Inside a 30 A circuit breaker, a conductor must link each of three wire terminals to the wiring above it, 900,000 a year. Taking the terminal's front and bottom faces as datum, its 7.2 mm wide opening has its rear wall 15.5 mm back, where an M7 screw tightened to 4.6 N m clamps copper or aluminium wire against this part with about 3.3 kN (4.6 / (0.2 × 0.007)), and its top is 9.6 mm up, where it must be kept from lifting and the incoming wire needs a stop; a socket in the housing, 1.7 × 7.1 mm, is centred 0.8 mm back and runs from 26.8 to 29.9 mm up. Either a load wire is welded on at the side 20.3 mm up, or a 3 mm neutral conductor arrives from behind 24.0 mm up, and neighbouring terminals stand 14.3 mm apart at mains voltage.

Terminal and socket are offset by about 14 mm, and one bent strip can join them. The tang is pierced and formed from 1.52 mm copper, 6.8 mm wide, with two bends of 1.3 mm inner radius.

Its lower leg hangs in the terminal against the rear wall, so the screw presses the wire straight onto copper. The flat part lies on top of the terminal: it holds the terminal down and stops the incoming wire. The upper leg enters the socket by 3.0 mm, which locates the tang while a load wire is welded to it.

The section is 10.3 mm², or 2.9 A/mm² at 30 A. A 3.1 mm hole takes the neutral conductor for welding. All three tangs have it, so one part serves everywhere; on the load tangs it lies above the weld, outside the load current's path.

The width leaves 7.5 mm of air between neighbours. The terminal end is tinned for aluminium and copper wire, and the other end stays bare for welding.

CAD program (build123d, mm):

```python
"""Tang. Y runs back and Z up, from an origin 8.9 in front of the terminal's front face and 6.7 below its bottom face."""

from math import atan2, cos, degrees, radians, sin
from build123d import *

THICK = 1.52
LUG_Y = 8.9
LUG_Z = 6.7
LUG_L = 19.1
LUG_H = 9.6
LUG_FLOOR = 3.6
TANG_W = 6.8
TANG_Y = 9.7
TANG_TOP = 36.5
PIGTAIL_Z = 30.7
CORE_D = 3
CUT = Mode.SUBTRACT


def polar(origin, length, angle):
    return origin[0] + length * cos(radians(angle)), origin[1] + length * sin(radians(angle))


def bearing(start, end):
    return degrees(atan2(end[1] - start[1], end[0] - start[0]))


LUG_TOP = LUG_Z + LUG_H
TANG_REAR = LUG_Y + LUG_L - LUG_FLOOR - THICK / 2


def outline(points, radius=0):
    """A polygon with rounded corners; a third number gives a corner its own radius."""
    with BuildSketch() as sketch:
        Polygon(*[p[:2] for p in points], align=None)
        for u, v, *own in points:
            if r := (own or [radius])[0]:
                fillet(sketch.vertices().sort_by_distance((u, v))[0], r)
    return sketch.face()


def disc(centre, d):
    return Pos(*centre) * Face(Wire.make_circle(d / 2))


def straight(face, start, end, mode=Mode.ADD, plane=Plane.XY):
    extrude(plane.offset(start) * face, end - start, mode=mode)


def bent(points, t, r):
    """The section of a strip of thickness t, bent at inner radius r along its middle line."""
    ways = [bearing(a, b) for a, b in zip(points, points[1:])]
    left, right = [], []
    for point, before, after in zip(points, ways[:1] + ways, ways + ways[-1:]):
        turn = (after - before + 180) % 360 - 180
        for edge, side in (left, 1), (right, -1):
            corner = polar(point, side * t / 2 / cos(radians(turn / 2)), before + turn / 2 + 90)
            edge.append((*corner, turn and (r if turn * side > 0 else r + t)))
    return outline(right + left[::-1])


deck = LUG_TOP + THICK / 2  # keeps the lug down
with BuildPart() as tang:
    straight(bent([(TANG_REAR, LUG_Z + 0.1), (TANG_REAR, deck), (TANG_Y, deck), (TANG_Y, TANG_TOP)], THICK, 1.3), -TANG_W / 2, TANG_W / 2,
             plane=Plane.YZ)
    straight(disc((0, PIGTAIL_Z), CORE_D + 0.1), 0, -TANG_Y - THICK, CUT, Plane.XZ)

result = tang.part
```
